Please design the housing that holds the motor of a hollow servo joint and joins it to the gear; 600 a year. Millimetres; z from the module's rear face, angles from +x.

- Brake seat: face z 29.5, 118 outside, spigot 103. M3 screws on 110 at 0, 120, 240°, and the rear cover's, which pass through the seat, at 30° + n60°; 3 mm dowel at 60°.
- Stator: 102 across, bonded in, z 50 to 68, notched for a 3 mm pin at 180°. End turns project 3.5, lie in caps 96 across and 1 thick, and need 3 to the metal before them.
- Bearing: 58 x 7 from z 74.3, clamped from behind by a plate with M3 screws on 64 at 45° + n90°. Seal: 58 x 7 from z 84.5.
- Gear: 142 brim on z 76, bore 114 up to z 79.1; beyond it, 79 clear inside, up to the turning cam at z 93.5. M4 threads on 130 at 15° + n30°.
- Machine's M5 screws: on 132 at n30°, heads on this piece, 6 kN each.

Motor torque 6.2 N m, 90 C, IP65.

Stator, bearing and gear must share one axis, so spigot, stator and bearing bores are turned in one holding. The gear's pilot faces the other way: it is turned in a second, with the bearing bore clocked true within 0.02. At 600 a year that is done from solid 6061-T6, which also leads the motor's heat away.

The barrel is 118 outside and leaves 8 mm round the stator, which stops on a shoulder at z 68. End turns and their clearance end at 74.5, and there the front wall begins. The bearing thus stands 0.2 proud, and its plate is sure to clamp it. Bearing and seal sit in a 72 mm boss that reaches into the gear, with 7 mm of wall for the plate's threads.

Twelve lugs sink the M4 heads. Between them, slots 11 wide make room for the M5 heads. Those bear on a 4.5 mm flange: 6 kN on 33 mm² is 180 MPa, which the alloy stands. An O-ring groove in the gear face keeps water out.

CAD program (build123d, mm):

```python
"""Motor housing."""

import math
from build123d import *

def polar(radius, angle):
    return radius * math.cos(math.radians(angle)), radius * math.sin(math.radians(angle))


def bolt_circle(diameter, count, first=0):
    return [polar(diameter / 2, first + 360 * k / count) for k in range(count)]


TIGHT = 0.01  # on the pilot that centres the gear: held to js6, it lies as k6
NIP = 0.2  # the front bearing stands so far proud of its bore, and its retainer clamps even the narrowest that ISO 492 allows
EDGE, LEAD, SEAL_LEAD = 0.3, 0.4, 0.8  # broken edge, lead-in of a fit, lead-in for a seal
M3 = 3
M3_CORE = 2.5
M4_CLEAR = 4.5
M4_SINK = 8
M4_SINK_DEPTH = 4.5
M5_CLEAR = 5.5
RUN_OUT = 1.5  # drilled beyond a blind thread
DOWEL = 3
DOWEL_DRILL = 2.8
REAM_RUN_OUT = 0.8
CORD, GROOVE_W, GROOVE_DEPTH = 1.5, 2, 1.15  # O-rings and their grooves
BODY_D = 118
LUG_D = 141
RING_D = 142
SEAT_TOP = 29.5
LUG_Z = 62
RIM_Z = 71.5
GEAR_Z = 76
LUGS, MOUNT_PCD, SCALLOP_W, LUG_CORNER = 12, 132, 11, 2
MOUNT_HOLES = bolt_circle(MOUNT_PCD, LUGS)  # for the machine's 12 M5 screws
GEAR_SCREWS = bolt_circle(130, LUGS, 180 / LUGS)  # one in each lug
REAR_PCD, COVER_SCREW_COUNT, COVER_SCREW_FIRST = 110, 6, 30
COVER_SCREWS = bolt_circle(REAR_PCD, COVER_SCREW_COUNT, COVER_SCREW_FIRST)
SEAT_SCREWS = bolt_circle(REAR_PCD, 3)
REAR_DOWEL = [polar(REAR_PCD / 2, 60)]  # clocks the seat and the cover
GEAR_PILOT_D = 114
GEAR_PILOT_TOP = 78.3
GEAR_RING_D = 118
STATOR_D = 102
STATOR_Z = 50
STATOR_TOP = 68
END_TURNS = 3.5
WINDING_CLEAR = 3
STATOR_SHOULDER, STATOR_PIN_L, STATOR_PIN_TOP = 97, 16, 78
STATOR_PIN = [polar(STATOR_D / 2, 180)]  # half in the housing, half in the stator's notch; its hole opens into the gear, so the pin is driven in wet with retaining compound, which keeps the grease out
BEARING_D = 58
BEARING_W = 7
OUTER_SHOULDER = 54.5
WALL_Z = STATOR_TOP + END_TURNS + WINDING_CLEAR
FRONT_BEARING_Z = WALL_Z - NIP
FRONT_BEARING_TOP = FRONT_BEARING_Z + BEARING_W
SHAFT_SEAL_Z = 84.5
SEAL_W = 7
RETAINER_SCREWS = bolt_circle(64, 4, 45)
SPIGOT_D, BOSS_D, HOUSING_THREAD, DOWEL_DEPTH = 103, 72, 10, 8
WEB_TOP = STATOR_Z - END_TURNS - WINDING_CLEAR
HOUSING_OUTSIDE = [
    (BODY_D, SEAT_TOP, LEAD), (BODY_D, LUG_Z), (LUG_D, LUG_Z, EDGE), (LUG_D, RIM_Z),
    (RING_D, RIM_Z), (RING_D, GEAR_Z, EDGE),
    (GEAR_PILOT_D + TIGHT, GEAR_Z), (GEAR_PILOT_D + TIGHT, GEAR_PILOT_TOP, EDGE),  # pilot in the flexspline's brim
    (BOSS_D, GEAR_PILOT_TOP), (BOSS_D, SHAFT_SEAL_Z + SEAL_W, 0.5)]
HOUSING_INSIDE = [
    (SPIGOT_D, SEAT_TOP, 0.6), (SPIGOT_D, WEB_TOP), (STATOR_D, WEB_TOP + 2), (STATOR_D, STATOR_TOP),
    (STATOR_SHOULDER, STATOR_TOP), (STATOR_SHOULDER, WALL_Z),
    (BEARING_D, WALL_Z, LEAD), (BEARING_D, FRONT_BEARING_TOP),
    (OUTER_SHOULDER, FRONT_BEARING_TOP), (OUTER_SHOULDER, SHAFT_SEAL_Z),
    (BEARING_D, SHAFT_SEAL_Z), (BEARING_D, SHAFT_SEAL_Z + SEAL_W, SEAL_LEAD)]


def half_section(outside, inside):
    """Both outlines as points (radius, height), with their chamfers cut; the inner one runs back to the rear."""
    corners = outside + inside[::-1]
    points = [Vector(c[0] / 2, c[1]) for c in corners]
    outer, inner = [], []
    for k, (corner, point) in enumerate(zip(corners, points)):
        neighbours = (points[k - 1], points[(k + 1) % len(points)])
        cut = [point + (n - point).normalized() * corner[2] for n in neighbours] if len(corner) > 2 else [point]
        (outer if k < len(outside) else inner).extend((p.X, p.Y) for p in cut)
    return outer, inner


def turned(outside, inside):
    """The sketch to revolve about z."""
    outer, inner = half_section(outside, inside)
    with BuildSketch(Plane.XZ) as sketch:
        Polygon(*outer, *inner, align=None)
    return sketch.sketch


def annulus(outer, inner, start, end, edge=0):
    """The sketch of a plain ring, to revolve about z."""
    broken = (edge,) if edge else ()
    return turned([(outer, start, *broken), (outer, end, *broken)], [(inner, start, *broken), (inner, end, *broken)])


def from_front(points, z):
    """Places whose holes and screws point to the rear."""
    return [Location((x, y, z)) for x, y in points]


def from_rear(points, z):
    """Places whose holes and screws point to the front."""
    return [Location((x, y, z), (180, 0, 0)) for x, y in points]


def holes(places, diameter, depth=None):
    with Locations(*places):
        Hole(diameter / 2, depth)


def tapped_m3(places, depth):
    holes(places, M3, depth)
    holes(places, M3_CORE, depth + RUN_OUT)


def face_groove(bore, z):
    """Cuts the groove for an O-ring of that bore; its front end lies at z."""
    revolve(annulus(bore + CORD + GROOVE_W, bore + CORD - GROOVE_W, z - GROOVE_DEPTH, z), Axis.Z, mode=Mode.SUBTRACT)


def reamed(places, depth):
    holes(places, DOWEL, depth)
    holes(places, DOWEL_DRILL, depth + REAM_RUN_OUT)


def lug_gaps():
    """What is milled out between the lugs: a round-ended slot at each mounting hole, with rounded mouths."""
    with BuildSketch(Plane.XY.offset(LUG_Z)) as lugs:
        Circle(LUG_D / 2)
        with PolarLocations(MOUNT_PCD / 2 + SCALLOP_W / 2, LUGS):
            SlotCenterToCenter(SCALLOP_W, SCALLOP_W, mode=Mode.SUBTRACT)
        mouths = [v for v in lugs.vertices() if abs(math.hypot(v.X, v.Y) - LUG_D / 2) < 1e-3]
        fillet(mouths, LUG_CORNER)
    with BuildSketch(Plane.XY.offset(LUG_Z)) as gaps:
        Circle(RING_D / 2)
        add(lugs.sketch_local, mode=Mode.SUBTRACT)
    return gaps.sketch


with BuildPart() as housing:
    revolve(turned(HOUSING_OUTSIDE, HOUSING_INSIDE), Axis.Z)
    extrude(lug_gaps(), RIM_Z - LUG_Z, dir=(0, 0, 1), mode=Mode.SUBTRACT)
    face_groove(GEAR_RING_D, GEAR_Z)
    holes(from_rear(MOUNT_HOLES, RIM_Z), M5_CLEAR)
    with Locations(*from_rear(GEAR_SCREWS, LUG_Z)):
        CounterBoreHole(M4_CLEAR / 2, M4_SINK / 2, M4_SINK_DEPTH)
    tapped_m3(from_rear(COVER_SCREWS + SEAT_SCREWS, SEAT_TOP) + from_rear(RETAINER_SCREWS, WALL_Z), HOUSING_THREAD)
    holes(from_front(STATOR_PIN, GEAR_PILOT_TOP), DOWEL, GEAR_PILOT_TOP - STATOR_PIN_TOP + STATOR_PIN_L)
    reamed(from_rear(REAR_DOWEL, SEAT_TOP), DOWEL_DEPTH)

result = housing.part
```
